Motors are shipped and stored with open power sockets, so each needs a dust cap that the fitter pulls off by hand. 100,000 a year.

1. Datum: the socket's flat top face, 23 x 40.6 mm, with a tab on each long side that widens it to 31.6 mm over the middle 26 mm.
2. From its middle rises the shroud round the contacts: 13 x 26.6 mm outside at the foot, corner radius 1.5 mm, 6.9 mm high, with 1° of draft. The contacts end below its rim.
3. Two threaded holes for the plug's screws, 2.5 mm wide, lie 17.2 mm either side of the centre on the long axis. They must be covered too.
4. The cap may rise 10 mm above the face and may not overhang it.
5. It holds by itself, without tools or loose parts, and can be put back on.

The cap has to stretch over a rigid shroud and come off with two fingers, which suits a soft TPE moulding.

An inner sleeve does the holding. Its opening of 12.7 x 26.3 mm is 0.15 mm tight on each side of the shroud, and its wall is about 0.8 mm at the mouth, thin enough to give. The sleeve starts 1 mm above the foot, so only the outer skirt meets the socket's face.

That skirt is 22.2 x 38.4 mm with a 1.4 mm wall. It reaches 19.2 mm from the centre, past the threaded holes, whose far edges are at 18.45 mm, and stays inside the face's outline.

The inside is 7 mm deep, which leaves 0.1 mm over the shroud, so the skirt comes to rest first. With a 1.4 mm roof the cap is 8.4 mm high, and its long sides give the fingers a hold. The top edge is rounded by 1 mm.

The model, in CadQuery:

```python
"""Power cap."""

import cadquery as cq

FRAME = 80
HALF = FRAME / 2
DRAFT = 1
GASKET_GAP = 0.8
POWER_H = 6.3
POWER_SHROUD = (13, 26.6, 1.5)
POWER_TOP = 54
POWER_CAP, CAP_WALL, CAP_GRIP = (22.2, 38.4, 3), 1.4, 0.15


def rounded(size, z=0, less=0):
    sketch = (
        cq.Sketch()
        .rect(size[0] - 2 * less, size[1] - 2 * less)
        .vertices()
        .fillet(max(size[2] - less, 0.4))
        .reset()
    )
    return cq.Workplane("XY", origin=(0, 0, z)).placeSketch(sketch)


POWER_SHROUD_H = POWER_TOP - HALF - GASKET_GAP - POWER_H


def cap_skin(size, height, edge):
    return rounded(size).extrude(height, taper=DRAFT).faces(">Z").edges().fillet(edge)


size = POWER_CAP
grips = POWER_SHROUD
inside = POWER_SHROUD_H + 0.1
edge = 1

room = (
    rounded(size, 0, CAP_WALL)
    .extrude(inside, taper=DRAFT)
    .faces(">Z")
    .edges()
    .fillet(edge / 2)
)
cap = (
    cap_skin(size, inside + CAP_WALL, edge)
    .cut(room)
    .union(rounded(grips, 1, -0.65).extrude(inside - 0.5, taper=-DRAFT))
    .cut(rounded(grips, 0, CAP_GRIP).extrude(inside, taper=DRAFT))
)

result = cap
```
